A steel pole, tube of 35 mm outside diameter with a 1.5 mm wall, has to be screwed down to a clamp base from below. Please design the piece that closes its lower end and takes the screws.

Three M5 screws come up through the base on a 22 mm circle, evenly spaced, and reach 5.5 mm above the base's top face. The pole stands square on your piece and is welded to it, then the two are powder-coated together.

The pole brings a bending moment of 45 N m in any direction, and 67 N m in an overload test. Nothing should show outside the pole's outline. We build 100,000 a year.

A plain disc is enough: S355, 5 mm thick and 35 mm across, so its edge is flush with the tube. Its blank comes from a compound die, with a 6 mm hole in the middle that vents the tube during welding and coating.

The disc tips about its rim. The farthest screw is then 28.5 mm from the tipping edge, and the three levers squared add up to 1,100 mm², so at 67 N m it pulls 67,000 × 28.5 / 1,100 = 1.7 kN. Five millimetres gives six turns of M5. Over a thread area of about 35 mm² that is 50 MPa, so no nuts are needed inside the tube, where nobody could hold them.

The threads are drilled and tapped after welding, so heat can't distort them. Their edges stay 2.5 mm inside the tube's bore, clear of the wall.

CAD program (CadQuery, mm):

```python
"""Pole foot."""

import cadquery as cq

M5 = 5
PILOT_HOLE = 6
POLE_D = 35
FOOT_T = 5
FOOT_PCD = 22

result = (
    cq.Workplane("XY")
    .circle(POLE_D / 2)
    .circle(PILOT_HOLE / 2)
    .extrude(FOOT_T)
    .faces(">Z")
    .workplane(origin=(0, 0, FOOT_T))
    .polarArray(FOOT_PCD / 2, 60, 360, 3)
    .hole(M5)
)
```
